An aileron servo hangs on a flush hatch in the underside of a drone's port wing. The 1 mm plastic skin can't hold screws, so the hatch needs a frame inside the wing. 30 a year.

Take the hatch's centre as datum.
- The skin's opening is 66 mm along the span and 56 mm fore and aft, with R5 corners. The hatch fills it.
- The skin is curved fore and aft and tapers toward the tip. The frame is bonded to its inner face. Foam is poured around it later, and leaves at least 7 mm free round the opening.
- Two 2.9 x 9.5 mm tapping screws hold the hatch, at 28 mm to either side along the span.
- The servo and its linkage go in with the hatch. They reach 25 mm fore and aft, 20 mm inboard and 22 mm outboard.

The linkage pushes and pulls with 77 N fore and aft, about 13 mm below the skin.

The frame has to lie against a skin that curves and tapers, and give two screws enough depth. A PA12 print follows the skin exactly and includes the bosses.

It is a ring of 80 x 70 mm, so it overlaps the skin by 7 mm all round for glue. It is 3 mm thick.

The opening inside is 46 mm along the span and 54 mm fore and aft. The servo and its linkage need 42 x 50 mm, so they pass. This leaves ledges 10 mm wide at both ends of the hatch, and the hatch rests on them.

The screws enter these ledges. At 3 mm thickness a tapping screw would strip, so each has a 7 mm boss that rises into the wing, with a 2.3 mm pilot hole right through. The screws then use their full length, and share the 77 N. As this acts 13 mm below the skin, it also tips the hatch about its front or rear edge, 28 mm from the screws, and pulls them with about 77 x 13 / 28 = 36 N in all. That is little for 7 mm of thread in PA12.

The part in build123d (millimetres):

```python
"""Port servo frame.
x runs out along the span from the wing panel's root, y aft from the leading edge there, z up from the chord plane.
The hatch's centre is at x = 440, y = 134.5, where the skin lies about 11 mm below the chord plane."""

import math
from functools import cache
from build123d import *

BELOW = (Align.CENTER, Align.CENTER, Align.MAX)
SKIN = 1
SEAM = 0.09
BOND = 0.18  # epoxy line under a formed skin
LINING = SKIN + BOND
CHORD = 240
ROOT_THICK = 38.4
PANEL = 1450
TIP_CHORD = 130
TIP_THICK = 22
UPPER_SHARE = 0.62  # of the thickness, above the chord plane
SKIN_END = 198
END_THICK = 15
SERVO_X, HATCH, HATCH_Y, HATCH_R, HATCH_SCREW_X = 440, (66, 56), 134.5, 5, 28


def between(rows, y):
    """The row at y, on smooth curves that pass through the given rows and never overshoot them."""
    k = min(max(sum(row[0] <= y for row in rows) - 1, 0), len(rows) - 2)
    step = rows[k + 1][0] - rows[k][0]
    t = (y - rows[k][0]) / step

    def slope(i, j):
        rates = [(b[j] - a[j]) / (b[0] - a[0]) for a, b in zip(rows[max(i - 1, 0):i + 1], rows[max(i, 1):i + 2])]
        p, q = rates[0], rates[-1]
        return 2 * p * q / (p + q) if p * q > 0 else 0

    return [(1 - t) ** 2 * ((1 + 2 * t) * rows[k][j] + t * step * slope(k, j)) + t * t * ((3 - 2 * t) * rows[k + 1][j] + (t - 1) * step * slope(k + 1, j)) for j in range(1, len(rows[0]))]


def curve(points, closed=False):
    return Edge.make_spline(points, periodic=closed, parameters=list(range(len(points) + closed)))


def closed_face(*runs):
    """A face bounded by a curve through each run of points, with straight lines from one run to the next."""
    runs = [[Vector(p) for p in run] for run in runs]
    edges = []
    for run, following in zip(runs, runs[1:] + runs[:1]):
        edges += [curve(run)] if len(run) > 1 else []
        edges += [Edge.make_line(run[-1], following[0])] if (run[-1] - following[0]).length > 1e-6 else []
    return Face(Wire(edges))


def naca(u):
    """Thickness of a four-digit NACA section at u of its chord, as a share of the greatest."""
    return 10 * (0.2969 * math.sqrt(u) - 0.126 * u - 0.3516 * u ** 2 + 0.2843 * u ** 3 - 0.1036 * u ** 4)


def wing_line(x, face, inset=0.0):
    """(y, z) from the nose to the rear web, on the upper (1) or lower (-1) face, x out along a panel."""
    share, ends = UPPER_SHARE if face > 0 else UPPER_SHARE - 1, []
    for chord, thick in ((CHORD, ROOT_THICK), (TIP_CHORD, TIP_THICK)):
        last = 1 - (CHORD - SKIN_END) / chord

        def at(t):
            return Vector(CHORD - chord + chord * last * t * t, share * (thick * naca(last * t * t) + (END_THICK - thick * naca(last)) * t * t))

        points = [Vector(CHORD - chord + inset, face * SEAM)]
        for k in range(1, 17):
            way = (at(k / 16 + 0.001) - at(k / 16 - 0.001)).normalized()
            points.append(at(k / 16) + Vector(way.Y, -way.X) * (face * inset if k < 16 else 0) - Vector(0, face * inset / way.X if k == 16 else 0))
        ends.append(points)
    return [tuple(a + (b - a) * (x / PANEL))[:2] for a, b in zip(*ends)]


def wing_height(x, face, y, inset=0.0):
    return between(wing_line(x, face, inset), y)[0]


def wing_outline(x, inset=0.0, tail=0.0):
    """The whole section in (y, z): to the rear web, or on to a trailing edge of the thickness tail."""
    upper, lower = wing_line(x, 1, inset), wing_line(x, -1, inset)
    edge = [[(CHORD, way * (tail / 2 - inset))] for way in (-1, 1) if tail]
    return closed_face([*upper[:0:-1], (upper[0][0], 0), *lower[1:]], *edge)


@cache
def wing_body(first, last, inset):
    return Solid.make_loft([(Plane.YZ.offset(x) * wing_outline(x, inset)).outer_wire() for x in (first, last)], ruled=True)


def hatch_outline(grow=0.0):
    with BuildSketch() as outline:
        with Locations((SERVO_X, HATCH_Y)):
            RectangleRounded(HATCH[0] + 2 * grow, HATCH[1] + 2 * grow, HATCH_R + grow)
    return outline.sketch


HATCH_SCREWS = [(x, HATCH_Y, round(wing_height(x, -1, HATCH_Y) - 0.8, 1)) for x in (SERVO_X - HATCH_SCREW_X, SERVO_X + HATCH_SCREW_X)]


def servo_bay(inset):
    return wing_body(SERVO_X - 60, SERVO_X + 60, inset)


side = 1

with BuildPart() as frame:
    extrude(hatch_outline(7), -30)
    add(servo_bay(LINING + 3), mode=Mode.SUBTRACT)
    with Locations([(x, y, 2) for x, y, _ in HATCH_SCREWS]):
        Cylinder(3.5, 30, align=BELOW)
        Hole(1.15)
    add(servo_bay(LINING), mode=Mode.INTERSECT)
    with Locations((SERVO_X, HATCH_Y, 0)):
        Box(2 * HATCH_SCREW_X - 10, HATCH[1] - 2, 60, mode=Mode.SUBTRACT)
    if side < 0:
        mirror(about=Plane.YZ, mode=Mode.REPLACE)

result = frame.part
```
